A fanless computer of 1.8 kg hangs on the outside of a robot's column, and this part joins the two. Everything counts from the middle of the column's outer face, which is 125 mm wide. A strap round the column ends in two ears, level with that face, from 65 to 80 mm on each side. They have holes for M4 at ±73 mm, 15 mm up and down, and their screws come from the column's side. The strap is 60 mm high. The computer is 150 mm wide and 195 mm high, and stands on four feet 9.5 mm long with M4 threads at ±69 mm, 50 mm up and down; its weight acts 36.5 mm from their free ends. Once it is on, nobody can reach behind it. 150 are made a year.

Two bolt patterns in one plane call for a flat plate: 160 x 120 mm of 2 mm steel, laser-cut and powder-coated.

The computer is screwed on first, from behind. Its screws sit 69 mm out, so their 7.6 mm heads begin at 65.2 mm and clear the column's edge at 62.5. They also lie 50 mm up and down, beyond the strap.

The plate then goes on the ears with the computer in the way, so loose nuts are out. Four clinch nuts, pressed into 5.4 mm holes, take the strap's screws. They stand 2 mm proud, within the 9.5 mm that the feet leave.

The weight tips the computer with 17.7 x 36.5 = 646 N mm. Over feet 100 mm apart that is 6.5 N, which bends the 35 mm between feet and ears with 2 MPa.

The model, in CadQuery:

```python
"""Computer plate."""

import cadquery as cq

CLEARANCE = {2.5: 2.9, 3: 3.4, 4: 4.5, 5: 5.5, 6: 6.6, 8: 9}
THICK_SHEET = 2
CLINCH_HOLE = {3: 4.2, 4: 5.4}
STRAP_EAR = 80
STRAP_SCREW_Y = 73
COMPUTER_FEET = [(y, z) for y in (-69, 69) for z in (-50, 50)]

STRAP_EARS = [(y, z) for y in (-STRAP_SCREW_Y, STRAP_SCREW_Y) for z in (-15, 15)]

plate = (
    cq.Workplane("YZ")
    .rect(2 * STRAP_EAR, 2 * 60)
    .extrude(THICK_SHEET)
    .edges("|X")
    .fillet(3)
    .faces(">X")
    .workplane(origin=(0, 0, 0))
    .pushPoints(STRAP_EARS)
    .hole(CLINCH_HOLE[4])
    .faces(">X")
    .workplane(origin=(0, 0, 0))
    .pushPoints(COMPUTER_FEET)
    .hole(CLEARANCE[4])
)

result = plate
```
